In the knee of a hand-posed manikin, this ring is fixed to the shin and carries the thigh's spindle. It also stops the swing at 90°.

Heights are from the shin's flat seat.
- Shin: 54 H7 bore; six M4 threads on a 64 mm circle, at 24, 90 and 150° to each side of the swing's middle. A 1 mm insulating ring lies on the seat.
- The thigh's face is 24 mm up and must not touch.
- Spindle: 25 mm stem in a bought plastic bush, 28 mm outside, with a flange 35 × 1.5. Its 72 mm flange has its friction face 15 mm up, on a loose friction ring of 53/73 mm, 2 mm thick, notched for screw heads.
- A 50 mm washer presses on the ring's back, 3 mm below the seat, with 1,550 N.
- An 8 mm steel pin on the spindle, 22 mm from the axis, reaches down to 8 mm; its end has a 0.5 mm chamfer. It may load the stop with 3.1 kN.
- Trousers slide over it: 88 mm diameter at most.
- Beside the ring, the shin and the thigh each have a shoulder 43 mm from the knee's axis. It must touch neither.

Four a year.

Nearly every surface is concentric, so I turn the ring from 6061 and mill only the screw seats and the stop groove. It is polished outside.

The outside is 80 mm, which clears both shoulders by 3 mm. A 74 mm recess houses the spindle's flange and leaves a 3 mm rim. The recess floor is 13 mm up, which puts the 2 mm friction ring's face at 15. The rim ends at 23.5 mm, half a millimetre short of the thigh. Below, a pilot enters the shin's bore with 0.04 mm of play.

The six M4 heads are sunk only 3 mm. They stand 1 mm proud, into the friction ring's notches, and keep it from turning.

The stop groove is 9 mm wide and 6 deep, and just fits between the bush's flange and the friction ring. It lets the pin swing 90°. Less its chamfer, the pin bears on 4.5 mm of its depth: 3,100 / (8 × 4.5) = 86 MPa, which 6061-T6 takes.

CAD program (OpenSCAD, mm):

```openscad
// Knee band.

$fn = 192;

BAND = 24;  // width of every bright band: the step from one link's face to the next
KNEE_D = 80;
KNEE_RANGE = [0, 90];
EDGE = 0.5;  // lead-in chamfers and broken edges
BAND_PILOT = 54;  // the fixed link's seat: six M4
BAND_PCD = 64;
BAND_SCREW_TURNS = [24, 90, 150];  // to each side of the stop groove's middle; uneven, so that a band goes on one way only
PIN_D = 8;
PIN_R = 22;
M4_CLEAR = 4.5;
M4_SINK = 8;

INSULATOR = 1;  // under a band
RUN_GAP = 0.5;  // between it and the moving link
PILOT_LONG = 3;
PILOT_PLAY = 0.04;
RECESS_D = 74;
RECESS_FLOOR = 13;
BAND_GRIP = 10;
BUSH_D = 28;
GROOVE_WIDE = 9;
GROOVE_DEEP = 6;

eps = 0.01;

// Half the angle between the centres of the stop groove's ends.
groove_turn = (KNEE_RANGE[1] - KNEE_RANGE[0]) / 2 - (GROOVE_WIDE - PIN_D) / 2 / PIN_R * 180 / PI;


// The band's outside from the pilot to the rim, and its inside from the rim back.
module band_profile() {
    r = KNEE_D / 2;
    pilot = (BAND_PILOT - PILOT_PLAY) / 2;
    top = BAND - RUN_GAP;
    recess = RECESS_D / 2;
    bore = BUSH_D / 2;
    polygon([
        [pilot - EDGE, -PILOT_LONG], [pilot, -PILOT_LONG + EDGE],
        [pilot, INSULATOR],
        [r - EDGE, INSULATOR], [r, INSULATOR + EDGE],
        [r, top - EDGE], [r - EDGE, top],
        [recess + EDGE, top], [recess, top - EDGE],
        [recess, RECESS_FLOOR],
        [bore + EDGE, RECESS_FLOOR], [bore, RECESS_FLOOR - EDGE],
        [bore, -PILOT_LONG]
    ]);
}


// A screw's hole, down from the recess floor, with a seat for its head.
module screw_hole() {
    cylinder(d = M4_CLEAR, h = RECESS_FLOOR);
    translate([0, 0, BAND_GRIP])
        cylinder(d = M4_SINK, h = RECESS_FLOOR - BAND_GRIP + eps);
}


function polar(r, a) = r * [cos(a), sin(a)];

// An arced slot with round ends, its middle on +x.
module slot_arc(radius, turn, wide, steps = 48) {
    polygon([
        for (i = [0 : steps]) polar(radius + wide / 2, turn * (2 * i / steps - 1)),
        for (i = [1 : steps - 1]) polar(radius, turn) + polar(wide / 2, turn + 180 * i / steps),
        for (i = [0 : steps]) polar(radius - wide / 2, turn * (1 - 2 * i / steps)),
        for (i = [1 : steps - 1]) polar(radius, -turn) + polar(wide / 2, 180 - turn + 180 * i / steps)
    ]);
}


difference() {
    rotate_extrude() band_profile();

    for (side = [1, -1], turn = BAND_SCREW_TURNS)
        rotate([0, 0, side * turn])
            translate([BAND_PCD / 2, 0, 0])
                screw_hole();

    translate([0, 0, RECESS_FLOOR - GROOVE_DEEP])
        linear_extrude(height = GROOVE_DEEP + eps)
            slot_arc(PIN_R, groove_turn, GROOVE_WIDE);
}
```
